The floor plate of a bench shaker carries its drive and electrics inside a plastic cover, 240 by 321 mm outside with a 3 mm wall, its sides bowed to a 2,481 mm radius and its rear to 1,102. In mm right of the centre line and back from the cover's front, it takes M5 drive legs at (22±50, 161±56); M4 spring anchors, 38 N up each, 60 from (22, 161) at 90, 210 and 330 degrees; M4 cover screws from below at (98, 92), (±95, 286), (-71, 27.6) and (9, 27.6); M4 feet at (±95, 45) and (±95, 266); an M3 supply at (-36±35, 266±22); M3 board spacers at (-6±70, 63±21); M4 brackets at (-98.2, 137), (-98.2, 185), (28.9, 301.9) and (76.9, 299.5); M4 earth studs at (72, 250) and (94, 120); and an M4 cable clip at (92, 64). We need 1,500 a year.

Nearly everything here is a screw position, so the plate should be its own nut. I use 5 mm mild steel S235: an M4 thread gets 5/0.7 = 7 turns in it, enough for feet, brackets, clip and the anchors' 38 N without loose nuts.

Holes are plain where a screw comes up from below into something else: 5.5 mm for the drive legs, 4.5 for the cover, 3.4 for the supply. The earth studs press into 4 mm holes.

The outline follows the cover's bowed sides and rear, 4.5 mm inside its outer face. That leaves 1.5 mm to the inside of the wall at the plate's lower face.

The blank is laser-cut, which needs no tool at this volume. Holes narrower than the plate is thick are drilled in a jig, and tapped where they hold a screw; the plate is then zinc-plated. It weighs about 2.8 kg, low down, which helps a shaker stand still.

The model, in build123d:

```python
"""Base."""

from functools import cache
from math import cos, radians, sin, tan
from build123d import *

WIDTH = 240
CORNER_X = 115
DEPTH = 315
REAR_BOW = 6
WALL = 3
RIM_Z = 10
SIDE_LEAN = 4
REAR_LEAN = 8
TILT = 18
PANEL = Location((-31, 19, 89), (90 - TILT, 0, 0))
PCB_T = 1.6
PCB_DEPTH = 13
STANDOFF_H = 8
STAY_TOP = 121
STAY_SCREW_X = 40
STAY_HOLE = 10.5
AXIS_X = 22
AXIS_Y = 161
CIRCLE_R = 60
IDLERS, SPRINGS = ([(CIRCLE_R * cos(radians(a)), CIRCLE_R * sin(radians(a))) for a in range(first, 360, 120)] for first in (0, 90))
LEGS = [(x, y) for x in (-50, 50) for y in (-56, 56)]
BASE_T = 5
BASE_GAP = 1.5
SHEET_T = 1.5
FEET = [(x, y) for x in (-95, 95) for y in (45, 266)]
PILLARS = [(98, 92, 90), (-95, 286, 110), (95, 286, 110)]  # x, y, length
SUPPLY_AT = (-36, 266)
SUPPLY_SCREWS = [(x, y) for x in (-35, 35) for y in (-22, 22)]
MAIN_PCB_AT = (-6, 63)
MAIN_SCREWS = [(x, y) for x in (-70, 70) for y in (-21, 21)]
FAN_X = -112.2
BRACKET_SCREWS = [(-24, 14), (24, 14)]
PORT_TURN = 2.8
STUDS = [(72, 250), (94, 120)]
CLIP_AT = (82, 64)
CLIP_ARM = 10
FLOOR = RIM_Z + BASE_T
SIDE_R = (DEPTH / 2) ** 2 / (WIDTH - 2 * CORNER_X)
REAR_R = CORNER_X**2 / (2 * REAR_BOW)
WALLS = [((s * (SIDE_R - WIDTH / 2), DEPTH / 2), SIDE_R, SIDE_LEAN) for s in (1, -1)] + [((0, DEPTH + REAR_BOW - REAR_R), REAR_R, REAR_LEAN)]
DRIVE = Pos(AXIS_X, AXIS_Y)
FAN_STAND = Pos(FAN_X, AXIS_Y, FLOOR) * Rot(0, 0, -90)
PORT_STAND = Pos(*WALLS[2][0], FLOOR) * Rot(0, 0, -PORT_TURN) * Pos(0, REAR_R - WALL - 2) * Rot(0, 0, 180)
UP = (Align.CENTER, Align.CENTER, Align.MIN)
CENTRE = [(0, 0)]
STAY_DEPTH = PCB_DEPTH + PCB_T + STANDOFF_H - SHEET_T
STAY = [(PANEL.position.Y + (z - PANEL.position.Z) * tan(radians(TILT)) + STAY_DEPTH / cos(radians(TILT)), z) for z in (FLOOR, STAY_TOP)]  # y, z of its corners
STAY_LOW, STAY_HIGH = ([(PANEL.position.X + s * STAY_SCREW_X, y + STAY_HOLE) for s in (-1, 1)] for y, _ in STAY)


def rod(d, z0, z1, at=CENTRE):
    """Cylinders between two heights."""
    with BuildPart(mode=Mode.PRIVATE) as rods:
        with Locations(*[(x, y, min(z0, z1)) for x, y in at]):
            Cylinder(d / 2, abs(z1 - z0), align=UP)
    return rods.part


def spots(place, points):
    return [tuple((place * Pos(*p)).position)[:2] for p in points]


CLIP_SCREW = (CLIP_AT[0] + CLIP_ARM, CLIP_AT[1])
BASE_CLEAR = {5.5: spots(DRIVE, LEGS), 4.5: [p[:2] for p in PILLARS] + STAY_LOW, 3.4: spots(Pos(*SUPPLY_AT), SUPPLY_SCREWS), 4: STUDS}
BASE_TAPPED = {4: FEET + spots(FAN_STAND, BRACKET_SCREWS) + spots(PORT_STAND, BRACKET_SCREWS) + spots(DRIVE, SPRINGS) + [CLIP_SCREW],
               3: spots(Pos(*MAIN_PCB_AT), MAIN_SCREWS)}


@cache
def base_outline():
    inset = WALL + BASE_GAP
    with BuildSketch(mode=Mode.PRIVATE) as outline:
        with Locations((0, inset + 0.5)):
            Rectangle(WIDTH, DEPTH + REAR_BOW, align=(Align.CENTER, Align.MIN))
        for centre, r, _ in WALLS:
            with Locations(Pos(*centre) * Rot(0, 0, -90)):
                Circle(r - inset, mode=Mode.INTERSECT)
        fillet(outline.vertices(), 4)
    return outline.sketch


with BuildPart() as base:
    extrude(base_outline(), amount=BASE_T)
    add([rod(d, 0, BASE_T, at) for d, at in [*BASE_CLEAR.items(), *BASE_TAPPED.items()]], mode=Mode.SUBTRACT)

result = base.part
```
